Background: one axle across the nose of a pool robot turns two brush drums and carries torque from the right wheel to the left track. Distances are from the robot's middle.

- Drums: they fill ±95 mm. Their bores will be made to suit the axle.
- Plain bushes: 10.2 mm bore, from 98.9 to 108.4 mm on each side.
- The axle is pushed in from one side before the bushes. It must pass their seats, 14 mm round with two flats 12.6 mm apart.
- Beyond the bushes sit a wheel hub, from 109 to 134 mm, and on the other side a pawl carrier, from 109 to 134.3 mm. Both must turn with the axle and come off for service; their bores will suit it.
- Stall: 5.5 N m, and 122 N of track pull at 126.5 mm.
- Chlorinated water; 20,000 a year.

A hexagon bar drives the drums without any keys. At 11 mm across flats it measures 12.7 mm over its corners, so it still passes the bush seats, flats to flats. The hexagon ends at 95.5 mm, and 10 mm journals run on from there.

Each end has two flats 7 mm apart, from 115 mm outward. Their step stops the hub, and an M5 thread in the end takes the screw that clamps it. The axle ends at 133.7 mm, short of both hubs, so the washer presses on the hub and not on the axle.

The weakest place is the flats round the thread. Counting only a ring of 7 mm outside and 5 mm inside, 5.5 N m gives about 110 MPa in shear. That is just inside the yield of 316, and occurs only at stall. The track's pull bends the journal with 122 x 24 = 2.9 N m, or 30 MPa.

Stainless 316 suits chlorinated water. The bar is sawn, turned at both ends and milled.

The part in CadQuery (millimetres):

```python
"""Front axle."""

import math
import cadquery as cq

TRACK_IN = 109
RECESS_Z = 25
FRONT_KEY_Z = 6
AXLE, AXLE_FLAT, AXLE_HEX, AXLE_TAP, TAP_DEPTH, TAP_DRILL_DEPTH = 10, 3.5, 11, 5, 11, 14
END_PLAY = 0.3
DRUM_LENGTH = 95


def tapped_hole(end):
    """M5 in the end of a shaft on the z axis, with the drill's point."""
    core = (AXLE_TAP - 0.8) / 2
    return (
        cq.Workplane("XZ")
        .polyline([
            (0, end),
            (AXLE_TAP / 2, end),
            (AXLE_TAP / 2, end - TAP_DEPTH),
            (core, end - TAP_DEPTH),
            (core, end - TAP_DRILL_DEPTH),
            (0, end - (TAP_DRILL_DEPTH + core * 0.6)),
        ])
        .close()
        .revolve(360, (0, 0, 0), (0, 1, 0))
    )


def axle_flats(z0, z1):
    y = (AXLE + AXLE_FLAT) / 2
    return (
        cq.Workplane("XY", origin=(0, 0, z0))
        .pushPoints([(0, y), (0, -y)])
        .rect(2 * AXLE, AXLE - AXLE_FLAT)
        .extrude(z1 - z0)
    )


SHAFT_CHAMFER = 0.5
AXLE_SHOULDER, AXLE_KEY, AXLE_END = DRUM_LENGTH + 0.5, TRACK_IN + FRONT_KEY_Z, TRACK_IN + RECESS_Z - END_PLAY


def make_front_axle():
    """Hexagon bar with two journals; two flats on each end key the right wheel or the drive pawls."""
    bar = cq.Workplane("XY").polygon(6, 2 * AXLE_HEX / math.sqrt(3)).extrude(AXLE_SHOULDER, both=True)
    axle = (
        cq.Workplane("XY", origin=(0, 0, -AXLE_END))
        .circle(AXLE / 2)
        .extrude(2 * AXLE_END)
        .faces("<Z or >Z")
        .edges()
        .chamfer(SHAFT_CHAMFER)
        .union(bar)
    )
    for tool in (axle_flats(AXLE_KEY, AXLE_END), tapped_hole(AXLE_END)):
        axle = axle.cut(tool).cut(tool.mirror("XY"))
    return axle


result = make_front_axle()
```
